- Rounded cover over a robot's left shoulder joint; it hides steel and bolts and carries no load but knocks.
- Datum: shoulder centre on the torso's flat flank; outward, up and back are positive.
- Upper arm: vertical tube, 82 mm across, axis 43 mm out, top end 44 mm below the datum.
- The steel joint inside reaches 38 mm up. Everything is in place before the cap goes on, from the side.
- Fixing: two bonded spacers, 10 mm across, whose ends lie 60.6 mm back, 33.8 mm out and 18 mm above and below the datum, turned 7° outward from straight back.
- A soft foam rim, 6 mm thick, surrounds the joint on the flank. The torso grows and shrinks, so the cap may not bear hard on it.
- Room: 140 mm out from the flank.
- 120 a year, and as many for the right shoulder.

A hollow, rounded form at 240 a year for both sides suits rotomoulding: one cheap mould and an even skin. I use PA6, 3 mm thick, then rout the openings and paint it. Nylon powder fills a square corner badly, so the edge round the face toward the torso has a radius of 5 mm outside. In the mould the inside follows it, with a wall of about 3 mm; the model has a plain inner corner there, which leaves 2.4 mm.

The body is about 122 mm deep and 118 mm high and ends 102 mm from the flank. Its inner face stays 4 mm off the flank, so it presses 2 mm into the foam and hides the gap without touching the torso. At the foam's surface the rounded edge lies only 1 mm further in than a square one would.

To slide on from the side, it is open toward the torso over a width of 85 mm, up to 44 mm above the centre, which clears the steel. The opening runs on through the underside and ends in a half circle round the arm, with 1.5 mm of play.

Two 10.2 mm holes in the back wall take the spacers. The outside is the same front and back, so the right-hand cap comes from the same mould, drilled on its other side.

The model, in build123d:

```python
"""Shoulder cap."""

import functools
import math
from build123d import *

GLUE = 0.1  # bond line
TRIM_WALL = 3
FLANK_X = 181
ARM_X = 224
ARM_D = 82
TOE_IN = 7  # the forearms point inward
CAP_ROWS = [(12, 60, -57, 59, 2.7), (15, 60, -57, 59, 2.7), (42, 61, -58, 60, 2.7), (66, 60, -58, 60, 2.7), (84, 55, -53, 54, 2.5), (96, 42, -41, 41, 2.2), (103, 24, -24, 24, 2), (106, 8, -8, 8, 2)]
CAP_L, CAP_OPENING_TOP, CAP_SLOT = 102, 44, ARM_D + 3
CAP_EDGE = 5  # outside radius toward the torso; nylon powder fills a sharper corner badly
CAP_GAP, CAP_SCREW_ZS, CAP_SPACER = 4, (-18, 18), (10, 44)  # the cap rides on the shoulder plate, clear of the torso
CORE_TUBE = 25
END_PLATE = (30, 76)
END_PLATE_T = 8


def polar(r, angle, x=0, y=0):
    return x + r * math.cos(math.radians(angle)), y + r * math.sin(math.radians(angle))


def loop(points):
    return Wire([Edge.make_spline(points, periodic=True, parameters=list(range(len(points) + 1)))])


def oval(half, front, back, full, count=32):
    """Points round a superellipse."""
    ways = [polar(1, 360 * k / count + 90) for k in range(count)]
    reach = [(abs(c) ** full + abs(s) ** full) ** (-1 / full) for c, s in ways]
    return [(half * c * r, (front + back) / 2 + (back - front) / 2 * s * r) for (c, s), r in zip(ways, reach)]


def slice_at(at, half, front, back, full, tilt=0):
    return Pos(0, 0, at) * Rot(tilt, 0, 0) * loop(oval(half, front, back, full))


def lofted(rows):
    return Solid.make_loft([slice_at(*row) for row in rows])


def skin_of(body):
    return body.faces().filter_by(GeomType.BSPLINE).sort_by(SortBy.AREA)[-1]


def parallel(body, by, rings=24, count=48):
    """A loft that lies everywhere so far outside the given one; inside it, if negative."""
    skin, ends, wires = skin_of(body), body.faces().filter_by(GeomType.PLANE), []
    for j in range(rings + 1):
        spots = [(k / count, j / rings) for k in range(count)]
        points = [skin.position_at(*uv) + skin.normal_at(*uv) * by for uv in spots]
        if j in (0, rings):
            end = Plane(ends.sort_by_distance(skin.position_at(*spots[0]))[0])
            points = [p - end.z_dir * end.z_dir.dot(p - end.origin) for p in points]
        wires.append(loop(points))
    return Solid.make_loft(wires)


def between(*limits):
    """The room within (low, high) in x, y and z."""
    return Solid.make_box(*(b - a for a, b in limits), Plane(tuple(a for a, b in limits)))


ALL = (-2000, 2000)


def cap_rows():
    """The cap's rows, led by those of its rounded edge, which starts at the gap."""
    _, half, front, back, full = CAP_ROWS[0]
    edge = [polar(-CAP_EDGE, angle, CAP_GAP + CAP_EDGE, CAP_EDGE) for angle in (0, 30, 60, 90)]
    return [(at, half - inset, front + inset, back - inset, full) for at, inset in edge] + CAP_ROWS


@functools.cache
def cap_body(depth=0):
    """Along z, outward from the torso's flank; y is up."""
    whole = parallel(lofted(cap_rows()), -depth, 16, 32) if depth else lofted(cap_rows())
    low = CAP_GAP + depth if depth else 0  # the outside needs no cut here
    return whole & between(ALL, ALL, (low, CAP_L - depth))


def cap_holes(side=1):
    """The planes on the outer ends of the cap's spacers; side is that of x on which its back lies."""
    arm = Pos(0, 0, ARM_X - FLANK_X) * Rot(0, -side * TOE_IN, 0)
    return [Plane(arm * Plane((side * (END_PLATE[0] / 2 + CAP_SPACER[1]), z, -(CORE_TUBE + END_PLATE_T) / 2), z_dir=(side, 0, 0)).location) for z in CAP_SCREW_ZS]


outside, room = cap_body(), cap_body(TRIM_WALL)
with BuildPart() as opening:  # one body, as its two parts share their side walls
    with BuildSketch(Plane.XY.offset(CAP_GAP)):  # open toward the torso
        with Locations((0, CAP_OPENING_TOP)):
            RectangleRounded(CAP_SLOT, 140, 25, align=(Align.CENTER, Align.MAX))
    extrude(amount=TRIM_WALL + 1, both=True)
    with BuildSketch(Plane.XZ.offset(30)):  # it slides over the upper arm
        SlotCenterToCenter(2 * (ARM_X - FLANK_X), CAP_SLOT, rotation=90)
    extrude(amount=40)
with BuildPart() as cap:
    add(outside)
    add(room, mode=Mode.SUBTRACT)
    add(opening.part, mode=Mode.SUBTRACT)
    with Locations(*cap_holes()):
        Cylinder(CAP_SPACER[0] / 2 + GLUE, 6 * TRIM_WALL, mode=Mode.SUBTRACT)

result = cap.part
```
